A wheeled indoor robot carries both drive wheels on one swinging carrier. We need the part that holds the carrier's pivot at each side, 240 a year.

It stands on a 4 mm steel base plate, which may be drilled and tapped. Heights count from the plate's top. The pivot is a 10 mm shoulder screw, level, 36 mm up. Its shoulder seats on a vertical face of your part. Behind the shoulder come 13 mm of M8 thread, which must also take a lock nut about 9 mm high. The carrier's cheek swings 1.5 mm outside that face, so nothing may project there. The plate is free for 45 mm inboard of the face, and for 20 mm fore and aft of the pivot's axis.

Loads at the screw are 70 N down, 112 N fore or aft, and 120 N sideways when the tyres skid.

The part has to offer one upright face and a foot that stays inboard of it, so it is an L, laser-cut and bent from steel and zinc plated. At 240 a year that needs no tool.

The thread sets the thickness: 13 mm less a 9 mm nut leaves 4 mm. The same 4 mm lets two M5 × 8 screws pass the foot and fill the plate's whole thickness. But with a 9 mm nut the M8 thread would end only level with the nut's top, and its chamfered tip would lie in the locking ring, which it should pass. The pivot's designer is therefore asked for the lower DIN 985 lock nut, 8 mm high: 13 mm less 4 mm of steel and 8 mm of nut lets the thread stand out by 1 mm. The model below holds the bracket alone, which suits this nut.

The L is 32 mm wide, inside the 40 mm allowed, 50 mm high and 35.5 mm deep. The 8.4 mm pivot hole lies 36 mm up. The foot's screws sit 16 mm apart and 25.5 mm inboard of the face, clear of the nut.

The sideways load is the worst. It bends the foot across its screw holes: 120 N × 34 mm/56 mm³ = 73 MPa, under a third of the steel's yield. The upper corners are rounded to 10 mm.

The model, in CadQuery:

```python
"""Pivot bracket, the left one as it stands in the robot: z = 0 is the floor and the plate's top lies at z = 32; x = 0 is the robot's middle, and the pivot's axis lies at y = 0."""

import cadquery as cq

SIDES = (1, -1)
CLEAR = {3: 3.4, 4: 4.5, 5: 5.5, 6: 6.6, 8: 8.4, 10: 11}  # clearance holes
BASE_Z = 28
BASE_T = 4
BASE_TOP = BASE_Z + BASE_T
MOTOR_X = 179
PIVOT_Z = 68
PIVOT_PLAY = 0.5
BUSH_T = 1
PIVOT_X = MOTOR_X - BUSH_T - PIVOT_PLAY
PIVOT_T, PIVOT_W, PIVOT_TOP, PIVOT_FOOT, PIVOT_SCREW, PIVOT_PITCH = 4, 32, 82, 142, 152, 16  # with a DIN 985 nut, 8 high, 1 mm of the pivot's thread stands out

PIVOT_FEET = [(PIVOT_SCREW, s * PIVOT_PITCH / 2) for s in SIDES]

# a sheet that is bent square, with an inside radius of one thickness
bracket = (
    cq.Workplane("XZ")
    .moveTo(PIVOT_FOOT, BASE_TOP)
    .lineTo(PIVOT_X - 2 * PIVOT_T, BASE_TOP)
    .tangentArcPoint((2 * PIVOT_T, 2 * PIVOT_T))
    .lineTo(PIVOT_X, PIVOT_TOP)
    .lineTo(PIVOT_X - PIVOT_T, PIVOT_TOP)
    .lineTo(PIVOT_X - PIVOT_T, BASE_TOP + 2 * PIVOT_T)
    .tangentArcPoint((-PIVOT_T, -PIVOT_T))
    .lineTo(PIVOT_FOOT, BASE_TOP + PIVOT_T)
    .close()
    .extrude(PIVOT_W / 2, both=True)
)
bracket = bracket.edges("|X").edges(">Z").fillet(10)
bracket = bracket.edges("|Z").edges("<X").fillet(4)

foot_holes = (
    cq.Workplane("XY", origin=(0, 0, BASE_TOP))
    .pushPoints(PIVOT_FEET)
    .circle(CLEAR[5] / 2)
    .extrude(PIVOT_T)
)
pivot_hole = (
    cq.Workplane("YZ", origin=(PIVOT_X - PIVOT_T, 0, PIVOT_Z))
    .circle(CLEAR[8] / 2)
    .extrude(PIVOT_T)
)

result = bracket.cut(foot_holes).cut(pivot_hole)
```
